A gripper for heavy steel beams is raised its last 260 mm by a post that slides in a square column. Design that post. Heights are from the top of the column's floor.

- The column is 170 mm square inside, and its mouth is at 635 mm. Sliding pads need 15 mm on every side.
- A cylinder stands inside the post on the floor. Its foot flange is 110 mm square, with corners rounded to 12 mm, and 25 mm high, and the lowered post comes down round it.
- The cylinder's rod eye takes a 40 mm pin at 720 mm with the post lowered. It pushes with 78 kN.
- The gripper's head encloses the post above the column, up to a cap at 775 mm.
- Fully raised, the post is guided over 277 mm and bends with about 20 kN m.

Two per machine, 80 a year, in wet and gritty air.

The column's 170 mm less two pad gaps leaves 140 mm, which is a stock size of hollow section. The post is therefore a sawn length of 140 × 140 × 12 mm hot-finished tube in S355.

The wall is set from inside and outside. It should be thick, because pads press on the tube near its open lower end. But the bore has to pass over the 110 mm flange. With 12 mm it is 116 mm, so 3 mm is left on each side; a 15 mm wall would touch.

The corners are tighter than they look. Those of the flange reach 72.8 mm from the axis. Cold-formed tube with a 12 mm wall has corners of about 36 mm outside and 24 mm inside, which lie at 72.1 mm and would foul the flange. The tube is therefore ordered hot-finished, with outside corners of 24 mm at most. Its inside corners are then about 12 mm and lie at 77.1 mm, which leaves 4 mm.

Outside, hot-finished corners are often tighter than 24 mm. At 18 mm they reach 91.5 mm from the axis, while the opening in the head's bottom plate, 143 mm square with 24 mm corners, reaches 91.2 mm. The opening's corners must then be ground out to suit the tube before the plate is welded on.

Bending gives 20,000,000 / 218,000 = 92 N/mm² at the column's mouth.

The length is 770 mm, from 5 mm above the floor to the underside of the cap. The only feature is a 40 mm cross hole, 715 mm above the lower end, for the cylinder's pin. It is bored after the head has been welded on, so that it runs true through all walls. If the tube alone bore the pin, the pressure would be 78,000 / (2 × 12 × 40) = 81 N/mm².

The part in build123d (millimetres):

```python
"""The post. z = 0 is its lower end, 5 mm above the top of the column's floor.

MAST_Z and MAST_PIN are heights from the underside of that floor, which is 25 mm thick.
The tube is hot-finished, with outside corners of 24 mm at most: cold-formed corners would foul the cylinder's flange.
"""

from build123d import *

SMALL = 40
MAST_T = 12
MAST_TUBE = 140
MAST_Z = (30, 800)
MAST_PIN = 745
Y = Vector(0, 1, 0)


def hollow(w, h, wall):
    """A hollow section: outside corners of twice the wall, inside corners of the wall."""
    with BuildSketch(mode=Mode.PRIVATE) as sketch:
        RectangleRounded(w, h, 2 * wall)
        RectangleRounded(w - 2 * wall, h - 2 * wall, wall, mode=Mode.SUBTRACT)
    return sketch.sketch


def round_bar(d, way, length, *starts, mode=Mode.ADD):
    with Locations(*[Plane(start, z_dir=way) for start in starts]):
        Cylinder(d / 2, length, align=(Align.CENTER, Align.CENTER, Align.MIN), mode=mode)


def drill(d, way, depth, *mouths):
    round_bar(d, way, depth, *mouths, mode=Mode.SUBTRACT)


with BuildPart() as mast:
    extrude(hollow(MAST_TUBE, MAST_TUBE, MAST_T), MAST_Z[1] - MAST_Z[0])
    drill(SMALL, -Y, MAST_TUBE, (0, MAST_TUBE / 2, MAST_PIN - MAST_Z[0]))

result = mast.part
```
